As a 160 A, 400 V switch opens, an arc follows its moving knives. Three plates stand in a row beside each break to pull that arc in and divide it. All three are alike; design that plate. Heights are from the rotor's axis.
- The cell is 30 mm wide inside. Combs on both side walls hold the plate by its edges: slots 1.7 mm wide and 2.5 mm deep, from 21.9 to 44.1 mm.
- The plates stand at 4 mm pitch, the first 13 mm from the contact's middle, square to the knives' path.
- Two knives pass through the plate side by side, together 10 mm thick and centred in the cell. Where they cross the first plate, they reach a height of 29 mm.
- The arc should run away from the knives, toward the vents beyond the plate's outer end.
- Faults are cleared by breakers upstream.
- Yearly need: 48,000.

An arc is drawn toward magnetic material, so the plate is mild steel, DC01, zinc-plated. It is flat, and 48,000 a year suit a blanking tool.

The outline is 29.8 x 22 mm, which leaves 0.1 mm at each edge in the combs. At 1.5 mm thick it slides into the 1.7 mm slots and leaves air gaps of 2.5 mm at 4 mm pitch. Three plates divide one long arc into four short ones in series, each with its own voltage drop at the metal.

The throat is open toward the rotor and 14 mm wide, so the 10 mm pair of knives passes with 2 mm on each side. It stays that wide up to 31 mm, above the knives' highest point.

From there it narrows to 2 mm at a height of 37 mm. Steel closes in on the arc from both sides, which draws it up into the V and away from the knives. Above the V, 7 mm of steel joins the two legs.

The model, in CadQuery:

```python
"""Arc plate."""

import cadquery as cq

WALL = 2.5
POLE = 35
KNIFE_L = 62
ARC_T = 1.5
ARC_FROM = 22
ARC_TO = 44
ARC_THROAT = 14


def both_sides(half):
    """A line of corners, then its mirror image across x = 0 on the way back."""
    return half + [(-x, y) for x, y in half[::-1]]


half = POLE / 2 - WALL - 0.1

throat = (
    cq.Workplane("XY")
    .polyline(both_sides([(ARC_THROAT / 2, 0), (ARC_THROAT / 2, KNIFE_L / 2), (1, (KNIFE_L + ARC_THROAT) / 2 - 1)]))
    .close()
    .extrude(ARC_T, both=True)
)

result = (
    cq.Workplane("XY", origin=(0, (ARC_FROM + ARC_TO) / 2, 0))
    .box(2 * half, ARC_TO - ARC_FROM, ARC_T)
    .edges("|Z")
    .fillet(0.8)
    .cut(throat)
)
```
